Close the rear end of a spring balancer's can. The can's end face is z = 0, with z pointing out. It is 300 mm across, with a 271 mm register 7 mm deep and twelve M8 threads on a 285 mm circle.

Inside, a 262 mm plate on a rod squeezes the springs. Off the robot the plate comes to rest against your part at z −5 with 13 kN, and the rod's 40 mm end then reaches z 13, inside a 58 mm nut that reaches z 4. From there a fitter must be able to push the plate inwards from outside, without a press, to line up the rod's pin.

A fixed 20 mm guide bar runs into the hollow rod. It ends in a 16 mm stub with its shoulder at z 18, and you hold it on the axis. Air must get in and out as the plate travels. Workshop with coolant mist; 2,000 a year.

A dished cap in ductile iron, sand-cast over one core, does this in one piece. It is tough enough to take the plate's push on threads.

A 5 mm spigot centres it in the register, and the plate rests on the spigot's end at z −5. The 13 kN then goes into twelve M8 screws, about 1.1 kN each. Their heads sit in spot faces at z 14.

Off the robot the springs are still squeezed by about 200 mm. While the rod has its eye on, the eye meets the can's front after 4 mm and holds them if the cover is undone. With the eye off, these screws alone hold the springs in. Whoever undoes them then has the cover and the plate thrown at him, and if the cover is undone first, the plate flies out as the eye comes off. A plain cover wouldn't warn him, so the raised middle of its outer face does, in cast-in letters 8 mm high: "SPRINGS UNDER LOAD 13 kN" above the guide bar's hole and "OPEN ONLY IN A PRESS" below it. They stand 1 mm proud, as sunk letters would need thin ridges of sand that break off in the mould.

The inside is hollow to z 23, which clears the nut. A boss in the middle comes back to z 18 as the guide bar's shoulder, 5 mm clear of the rod's end, and is reamed to 16 mm so that the stub presses in.

For the fitter there are three M14 threads on a 190 mm circle, through a 13 mm wall. Long screws in them share the springs' force at 4.3 kN each and push the plate in; plugs close them afterwards. Six 5.5 mm holes on the same circle let the air through.

The part in build123d (millimetres):

```python
"""Can cover."""

import math
from collections import namedtuple
from functools import cache
from build123d import *

def polar(r, angle):
    return r * math.cos(math.radians(angle)), r * math.sin(math.radians(angle))


def ring(d, count, start=0):
    return [polar(d / 2, start + 360 * k / count) for k in range(count)]


def up(z):
    return Pos(0, 0, z)


FLIP = Rot(180, 0, 0)
Seat = namedtuple("Seat", "at d height cored fit", defaults=(0, False))  # a round floor at "at", cleared to "height" above it
Bore = namedtuple("Bore", "at d depth cored")  # an H7 bore below "at", opened from a cored or drilled hole
Flat = namedtuple("Flat", "at length width height cored", defaults=(False,))  # a faced pad, or a frame round a cored hole
Gland = namedtuple("Gland", "at d")  # an O-ring's groove in a face
Groove = namedtuple("Groove", "at d width bore")  # a circlip groove whose lower flank lies at "at"
Holes = namedtuple("Holes", "at points d depth tapped reamed flat fine", defaults=(0, False, False, 0))  # tapped: length of thread; fine: another pitch
Spigot = namedtuple("Spigot", "at d height outside")  # a register that stands on "at"
Ramp = namedtuple("Ramp", "at d rise")  # a 30 degree lead-in for a seal, in a bore's mouth or, with a negative rise, on a spigot's end
Undercut = namedtuple("Undercut", "at d width outside")  # the back of a flange, faced with a disc cutter
BackSeat = namedtuple("BackSeat", "at d depth bore")  # a seal's seat with its lead-in, which opens away from the tool below a narrower bore
Rim = namedtuple("Rim", "at back circles", defaults=(False, False))  # the faces on "at" have their outer edges broken; back: those that look away from the tool; circles: only free round bosses
PITCH = {4: 0.7, 5: 0.8, 6: 1, 8: 1.25, 10: 1.5, 12: 1.75, 14: 1.5, 16: 2, 20: 2.5, 24: 2, 40: 1.5}
CLEARANCE = {4: 4.5, 5: 5.5, 6: 6.6, 8: 9, 10: 11, 12: 13.5, 16: 17.5, 20: 24}
HEAD = {4: (7, 3), 5: (8.5, 4), 6: (10, 5), 8: (13, 6), 10: (16, 8), 12: (18, 10), 16: (24, 14), 20: (30, 17)}  # ISO 4762 head and key
STOCK = 3
LEAD_IN = 0.5
SEAL_LEAD, RAMP_SLOPE, EDGE_BREAK = 1.5, math.tan(math.radians(30)), 0.5


def register(d):
    """An h7 spigot, which slides into an H7 register of diameter d."""
    return d - 0.03


def tapped(at, points, size, length):
    return Holes(at, points, size, length + 3 * PITCH[size], length)


def through(at, points, size, depth):
    return Holes(at, points, CLEARANCE[size], depth)


CAN_R = 150
CAN_REGISTER = 271
COVER_TOP = 36
CAN_SCREWS = ring(285, 12, 15)
CAN_VENTS, CAN_JACKS = ring(190, 6), ring(190, 3, 30)
WARNING = [(46, "SPRINGS"), (32, "UNDER LOAD"), (18, "13 kN"), (-25, "OPEN ONLY"), (-39, "IN A PRESS")]  # the cast-in lines, and their places above and below the guide bar's hole
LETTER_SIZE, LETTER_RISE = 11, 1  # this size of type has capitals 8 mm high


def counterbored(at, points, size, depth, height, d=None, from_below=True):
    """Screw holes under spot faces."""
    holes = through(at * up(1 - depth) * FLIP, mirrored(points), size, depth) if from_below else through(at, points, size, depth)
    return [Holes(at * up(height), points, d or HEAD[size][0] + 2, height, flat=True), holes]


def mirrored(points):
    """A hole pattern as seen from its other side."""
    return [(x, -y) for x, y in points]


CAN_COVER_CUTS = [*counterbored(up(14), CAN_SCREWS, 8, 18, COVER_TOP - 14, 16, from_below=False), through(up(COVER_TOP), CAN_VENTS, 5, 15),
                  Holes(up(COVER_TOP + 5), [(0, 0)], 16, 28, reamed=True), tapped(up(COVER_TOP), CAN_JACKS, 14, 17),
                  Seat(up(-5) * FLIP, 284, 4, 230), Spigot(FLIP, register(CAN_REGISTER), 5, 2 * CAN_R + 4), Seat(up(18) * FLIP, 50, 4), Rim(FLIP)]


def spun(at, points):
    """A solid of revolution about the place's z, from corners (r, z) or (r, z, radius)."""
    with BuildPart() as body:
        with BuildSketch(Plane.XZ) as section:
            add(Face(Wire.make_polygon([p[:2] for p in points])))
            for r, z, radius in (p for p in points if len(p) == 3):
                fillet(section.vertices().sort_by_distance((r, z, 0))[0], radius)
        revolve(axis=Axis.Z)
    return body.part.solid().moved(at)


def rod(d, z0, z1, at=Location()):
    return Solid.make_cylinder(d / 2, abs(z1 - z0)).moved(at * up(min(z0, z1)))


def block(length, width, z0, z1, at=Location()):
    return Solid.make_box(length, width, abs(z1 - z0)).moved(at * Pos(-length / 2, -width / 2, min(z0, z1)))


def cut(*solids):
    add(list(solids), mode=Mode.SUBTRACT)


def chips(feature):
    """What one machined feature takes away."""
    f, c = feature, LEAD_IN
    if isinstance(f, Flat):
        return [block(f.length, f.width, 0, f.height, f.at)]
    r = f.d / 2
    if isinstance(f, Gland):
        return [face_groove(f.d).moved(f.at * FLIP)]
    if isinstance(f, Groove):
        return [rod(f.d, 0, f.width, f.at)]
    if isinstance(f, Ramp):
        return [spun(f.at, [(r + f.rise, 0), (r - f.rise / 2, -1.5 * abs(f.rise) / RAMP_SLOPE), (r - f.rise / 2, 0)])]
    if isinstance(f, Undercut):
        return [rod(f.outside, 0, f.width, f.at) - rod(f.d, 0, f.width, f.at)]
    if isinstance(f, BackSeat):
        return [spun(f.at, [(0, 0), (r, 0), (r, SEAL_LEAD / RAMP_SLOPE - f.depth), (r + SEAL_LEAD + RAMP_SLOPE, -f.depth - 1), (0, -f.depth - 1)])]
    if isinstance(f, Spigot):
        return [spun(f.at, [(r, 0), (f.outside / 2, 0), (f.outside / 2, f.height), (r - c, f.height), (r, f.height - c)])]
    if isinstance(f, Seat):
        return [spun(f.at, [(0, 0), (r, 0), (r, f.height - c), (r + c, f.height), (0, f.height)]) if f.fit else rod(f.d, 0, f.height, f.at)]
    if isinstance(f, Bore):
        return [spun(f.at, [(0, -f.depth), (r, -f.depth), (r, -c), (r + c, 0), (0, 0)])]
    core = r - (f.fine or PITCH[f.d]) / 2 if f.tapped else r
    wall = [(r, 0), (r, -f.tapped), (core, -f.tapped)] if f.tapped else [(r, 0)]
    hole = spun(Location(), [(0, 0), *wall, (core, -f.depth), (0, -f.depth - (0 if f.flat else core * math.tan(math.radians(20))))])
    return [hole.moved(f.at * Pos(x, y)) for x, y in f.points]


def machine(features):
    for feature in features:
        if not isinstance(feature, Rim):
            cut(*chips(feature))


def break_edges(part, features):
    edges = [e for f in features if isinstance(f, Rim) for e in rim_edges(part, f)]
    if edges:
        chamfer(edges, EDGE_BREAK)


def rim_edges(part, rim):
    """The outer edges of the faces on a place, but for those from which a wall rises."""
    plane = Plane(rim.at * FLIP if rim.back else rim.at)
    faces = [f for f in part.faces().filter_by(GeomType.PLANE) if f.normal_at().dot(plane.z_dir) > 0.999 and plane.contains(f.center(), 1e-3)]
    edges = [e for f in faces for e in f.outer_wire().edges() if e.is_closed or not rim.circles]
    return [e for e in edges if not any(part.is_inside(e @ 0.5 + plane.z_dir * 0.1 + (e % 0.5).cross(plane.z_dir) * side) for side in (0.3, -0.3))]


@cache
def can_cover_form():
    with BuildPart() as cover:
        add(spun(Location(), [(0, -5 - STOCK), (138, -5 - STOCK), (138.5, -STOCK), (CAN_R + 0.5, -STOCK), (CAN_R - 0.5, COVER_TOP, 26),
                              (82, COVER_TOP, 2), (80, COVER_TOP + 5, 3), (0, COVER_TOP + 5)]))
        with BuildSketch(Plane.XY.offset(COVER_TOP + 5)):
            for y, line in WARNING:
                with Locations((0, y)):
                    Text(line, LETTER_SIZE, font_style=FontStyle.BOLD)
        extrude(amount=LETTER_RISE)
    return cover.part


@cache
def can_cover_room():
    return spun(Location(), [(0, 18 - STOCK), (20, 18 - STOCK), (22, 23, 3), (114, 23, 8), (124, -20), (0, -20)])


def bush(bore, outside, length):
    with BuildPart() as piece:
        with BuildSketch():
            Circle(outside / 2)
            Circle(bore / 2, mode=Mode.SUBTRACT)
        extrude(amount=length)
    return piece.part


CORD_GROOVE = (3.5, 2.5)


def face_groove(d, z=0):
    return bush(d - CORD_GROOVE[0], d + CORD_GROOVE[0], CORD_GROOVE[1]).moved(up(z))


form = can_cover_form()
rooms = [can_cover_room()]
cuts = CAN_COVER_CUTS

with BuildPart() as piece:
    add(form)
    for room in rooms:
        cut(room)
    machine(cuts)
    break_edges(piece.part, cuts)

result = piece.part
```
